Everything in an android's head hangs on one carrier, turned by a module in the neck. Datum: the module's axis and its output face, x to the left, y to the back.

- Module: 10 mm pilot 3 mm high, four M3 threads on a 19 mm circle at 45°.
- Eye frame, on top: M3 screws from above at (±6, −26). Two of its walls pass down beside the carrier, with inner faces at x ±17.5, from y −42 to 16.
- Servo rack on top and jaw hanger below: clamped through the carrier by M3 screws at (0, 28) and (0, 48).
- Skull front: M3 screws from each side, seats at x ±54, y 22, 3 mm up.
- Skull rear: M3 screws from behind at x ±14, seats at y 66, 3 mm up.

The head weighs about 2.5 kg, and the module peaks at 5 N·m. Fifty a year.

The skull's screws arrive level and 3 mm above the module's face, so they can go straight into the edges of a 6 mm plate. An M3 thread there keeps 1.5 mm of metal above and below, and no brackets are needed. The plate is 6061-T6, laser-cut, then drilled and tapped in a jig and anodised black.

The outline is a T with a tapering tail. The front strip is 32 to 34 mm wide, to pass between the eye frame's walls with at least 0.5 mm on each side, but for 0.2 mm at the rounded inner corners. Behind them, at y 17, it widens to 108 mm for the skull's side seats, then narrows to 44 mm at the rear seats.

A reamed 10 mm bore centres the plate on the pilot. The module's four screws are countersunk from above, so the top stays flat for what stands on it. The eye frame's threads are cut in the plate. The rack's screws pass 3.4 mm holes and clamp rack, plate and jaw hanger together.

The part in OpenSCAD (millimetres):

```openscad
// Head deck. The module's axis is z, and its output face lies at z = 74.

$fn = 96;
eps = 0.01;

// M3 screws
THREAD = 3;
THREAD_PITCH = 0.5;
THREAD_CLEAR = 3.4;
THREAD_SINK = 6.8;

LEAD_IN = 0.4;
DRIVE_CIRCLE = 19;
DRIVE_SCREWS = 4;
PILOT_D = 10;
DECK_Z = [74, 80];
DECK_X = 54;
DECK_BACK = 66;
EYE_FRAME_SCREW = [6, -26];
RACK_SCREWS = [[0, 28], [0, 48]];
SKULL_SCREW_Y = 22;
SKULL_BACK_X = 14;

low = DECK_Z[0];
high = DECK_Z[1];
thickness = high - low;
middle = (low + high) / 2;

function unit(v) = v / norm(v);
function xy(p) = [p[0], p[1]];

// Arc that rounds the corner p = [x, y, radius] between its neighbours.
function corner(before, p, after, steps = 24) =
    let (
        back = unit(xy(before) - xy(p)),
        on = unit(xy(after) - xy(p)),
        half = acos(back * on) / 2,
        centre = xy(p) + unit(back + on) * p[2] / sin(half),
        from = xy(p) + back * p[2] / tan(half) - centre,
        start = atan2(from[1], from[0]),
        sweep = sign(cross(-back, on)) * (180 - 2 * half)
    )
    [for (i = [0 : steps])
        let (a = start + sweep * i / steps)
        centre + p[2] * [cos(a), sin(a)]];

// A face through corners [x, y, radius].
module outline(points) {
    n = len(points);
    polygon([for (k = [0 : n - 1])
        each corner(points[(k + n - 1) % n], points[k], points[(k + 1) % n])]);
}

// Half an outline, and its mirror image in x.
function both_sides(points) = concat(
    points,
    [for (i = [len(points) - 1 : -1 : 0]) [-points[i][0], points[i][1], points[i][2]]]
);

// Through hole along +z; sink: diameter of a 90 degree countersink or lead-in.
module hole(d, depth, sink = 0) {
    translate([0, 0, -eps])
        cylinder(d = d, h = depth + 2 * eps);
    if (sink > 0)
        translate([0, 0, -eps])
            cylinder(r1 = sink / 2 + eps, r2 = 0, h = sink / 2 + eps);
}

// Blind threaded hole along +z, with its core drilled deeper.
module tapped(depth) {
    core = THREAD - THREAD_PITCH;
    deep = depth + 3 * THREAD_PITCH;
    rotate_extrude()
        polygon([
            [0, -eps], [THREAD / 2, -eps], [THREAD / 2, depth],
            [core / 2, depth], [core / 2, deep], [0, deep + 0.3 * core]
        ]);
}

// Pilot bore and screw ring for a piece that lies on a module's output.
module output_seat() {
    translate([0, 0, low])
        hole(PILOT_D, thickness, PILOT_D + 2 * LEAD_IN);
    for (k = [0 : DRIVE_SCREWS - 1])
        rotate([0, 0, 45 + 360 * k / DRIVE_SCREWS])
            translate([DRIVE_CIRCLE / 2, 0, high])
                rotate([180, 0, 0])
                    hole(THREAD_CLEAR, thickness, THREAD_SINK);
}

difference() {
    translate([0, 0, low])
        linear_extrude(height = thickness)
            outline(both_sides([
                [16, -34, 4], [17, 17, 2], [DECK_X, 17, 1],
                [DECK_X, 28, 4], [22, DECK_BACK, 4]
            ]));

    output_seat();

    for (at = RACK_SCREWS)
        translate([at[0], at[1], low])
            hole(THREAD_CLEAR, thickness);

    for (s = [1, -1]) {
        translate([s * EYE_FRAME_SCREW[0], EYE_FRAME_SCREW[1], low])
            hole(THREAD, thickness);
        translate([s * SKULL_BACK_X, DECK_BACK, middle])
            rotate([90, 0, 0])
                tapped(7);
        translate([s * DECK_X, SKULL_SCREW_Y, middle])
            rotate([0, -90 * s, 0])
                tapped(7);
    }
}
```
